A heater carries each pole's current in a 200 A breaker and warms the bimetal that trips it on overload.

Heights are from the breaker's back.

- At 200 A, about 2 W.
- Current enters the front from a braid that ends 16.5 mm high, and leaves the back into a copper strap between 43 and 48 mm.
- The bimetal lies on the front from 17 mm up. A 3 mm rivet end, 20.5 mm high, ties both to a stay behind. The strip has a 2.1 mm hole 4.25 mm beside it, on the left seen from the front, and must not turn.
- From 17.5 to 35.5 mm the heater passes a steel channel 16 mm wide inside.
- A 25 kA fault pushes it forward with 28 N/mm (estimate, to be tested). Case ribs stand in front, 4 to 11 mm high, from 8.4 mm off the middle to the walls at 12.5 mm.
- 60,000 a year.

About 2 W must arise in some 27 mm of conductor. Brass of 14 × 2.5 mm gives 200² × 62 nΩ m × 27 mm / 35 mm² = 1.9 W. Copper of the same size would give about 0.5 W. The 14 mm width leaves 1 mm each side in the steel channel.

One half cycle at 25 kA heats the brass by roughly (25,000 / 35)² × 0.0083 s × 0.000062 / 0.0032 = 82 K from cold, and about 100 K from its working heat, which it survives.

The same fault pushes the heater forward. Its foot therefore widens to 24 mm, and these ears bear on the case ribs. A 3 mm hole takes the stay. This cuts the longest free span from 32 to about 22 mm, and bending falls with the square of the span.

A peg of 2 mm, pushed 0.7 mm out of the face, enters the bimetal's second hole and stops it turning. It stays below the strip's 0.8 mm.

Piercing, peg and outline are all press work on flat strip.

The model, in CadQuery:

```python
"""Heater. Carries the pole's current through the steel channel. It gives the bimetal about 2 W at 200 A, and half a cycle of 25 kA warms it by 100 K.
The load strap then repels it with 28 N/mm; held by its ears, the stay and its top, it bears that with under 100 MPa."""

import cadquery as cq

SIDES = (-1, 1)
SMALL_PIVOT_D = 3
HEATER_T = 2.5
HEATER_W = 14
HEATER_ZS = (4.5, 48)
HEATER_EAR = (12, 11)
BIMETAL_ZS = (17, 57)
STAY_Z = 20.5
PEG_X = 4.25
PEG_D = 2
PEG_H = 0.7

HEATER_OUTLINE = [(s * x, z) for s in SIDES for x, z in
                  [(HEATER_EAR[0], HEATER_ZS[0]), HEATER_EAR, (HEATER_W / 2, BIMETAL_ZS[0]), (HEATER_W / 2, HEATER_ZS[1])][::s]]

heater = cq.Workplane("XZ").polyline(HEATER_OUTLINE).close().extrude(-HEATER_T).edges("|Y").fillet(1.25)

stay_hole = cq.Workplane("XZ").moveTo(0, STAY_Z).circle(SMALL_PIVOT_D / 2).extrude(-HEATER_T)

# The peg is pushed part way out of the sheet, which leaves a recess behind it
recess = cq.Workplane("XZ").moveTo(PEG_X, STAY_Z).circle(PEG_D / 2).extrude(-PEG_H)
peg = recess.translate((0, HEATER_T, 0))

result = heater.cut(stay_hole).union(peg).cut(recess)
```
